Needed: the left side member of a cold frame's glazed lid, 3,000 a year. Shut, the lid is flush with the end wall and lies just behind the front wall's face, so there is no edge to get fingers under. This member has to offer a hold.

Datum: the middle of the lid's 400 mm depth, its outer left edge and its underside.

- The lid is 20 mm thick. Front and rear members are 38 mm wide and meet this one at 45 degrees.
- A 6 mm dowel at each corner runs parallel to this member, 17 mm in and 14 mm up, and enters it by 17 mm.
- A 2 mm pane has its underside 10 mm up; the clear opening starts 38 mm in. The pane laps 6 mm and needs 1 mm beyond its edge.
- A 16 x 10 mm bead holds the pane from below.
- The lid weighs 21 N and turns on pins 2.5 mm behind its rear edge; lifting may take 15 N at most.

The further forward the hold, the lighter the lift. I centre it 130 mm in front of the middle, about 332 mm from the hinges, where the 21 N lid takes about 13 N.

The hold is a routed groove in the outer edge, 10 mm high and 8 deep: enough for fingertips, with no handle to buy. It keeps full depth for 50 mm and runs out in 20 mm curves, so the mouth is 82 mm long. Wood of 4 mm stays below it and 6 mm above, where the fingers pull, and 14 mm remains between the groove and the rebate.

The rest is 38 x 20 mm pine, mitred at both ends. A 16 x 10 mm rebate takes the bead, with a step above it 7 mm wide and 2.5 deep for the pane. The dowel bores run 18 mm in from the mitre, 1 mm more than the dowels need.

CAD program (OpenSCAD, mm):

```openscad
// Grip stile.

$fn = 96;

DEPTH = 400;
LID_T = 20;
LID_R = 1;
FRAME_W = 38;
BEAD_W = 16;
BEAD_T = 10;
PANE_T = 2;
PANE_LAP = 6;
PANE_ROOM = 1;
STEP_W = PANE_LAP + PANE_ROOM;
STEP_D = PANE_T + 0.5;

// a glued dowel along the stile crosses each mitre
DOWEL_D = 6;
DOWEL_L = 30;
DOWEL_IN = 17;
DOWEL_Z = 14;
DOWEL_END = 4;

// finger groove in the left stile's outer edge
GRIP_X = 130;
GRIP_L = 50;
GRIP_D = 8;
GRIP_H = 10;
GRIP_Z = 4;
GRIP_R = 20;

STILE_BORE = [DOWEL_D, DOWEL_END + DOWEL_L + 1 - DOWEL_IN + DOWEL_D / 2];

eps = 0.01;

module rebate() {
    polygon([
        [FRAME_W - BEAD_W, -eps],
        [FRAME_W + eps, -eps],
        [FRAME_W + eps, BEAD_T + STEP_D],
        [FRAME_W - STEP_W, BEAD_T + STEP_D],
        [FRAME_W - STEP_W, BEAD_T],
        [FRAME_W - BEAD_W, BEAD_T],
    ]);
}

module mitred(length) {
    translate([0, 0, -eps])
        linear_extrude(LID_T + 2 * eps)
            polygon([
                [-length / 2 - eps, -eps],
                [length / 2 + eps, -eps],
                [length / 2 - FRAME_W - eps, FRAME_W + eps],
                [-length / 2 + FRAME_W + eps, FRAME_W + eps],
            ]);
}

// A mitred side of the lid's frame: outer edge y = 0, underside z = 0.
module member(length) {
    intersection() {
        rotate([90, 0, 90])
            linear_extrude(length + 2 * eps, center = true)
                difference() {
                    offset(r = LID_R) offset(delta = -LID_R)
                        square([FRAME_W, LID_T]);
                    rebate();
                }
        mitred(length);
    }
}

module stile() {
    diameter = STILE_BORE[0];
    depth = STILE_BORE[1];
    difference() {
        member(DEPTH);
        for (end = [-1, 1])
            translate([end * (DEPTH / 2 - DOWEL_IN + DOWEL_D / 2), DOWEL_IN, DOWEL_Z])
                rotate([0, -end * 90, 0])
                    translate([0, 0, -eps])
                        cylinder(d = diameter, h = depth + eps);
    }
}

module grip() {
    translate([GRIP_X, GRIP_D - GRIP_R, GRIP_Z])
        linear_extrude(GRIP_H)
            hull()
                for (side = [-1, 1])
                    translate([side * GRIP_L / 2, 0])
                        circle(r = GRIP_R);
}

difference() {
    stile();
    grip();
}
```
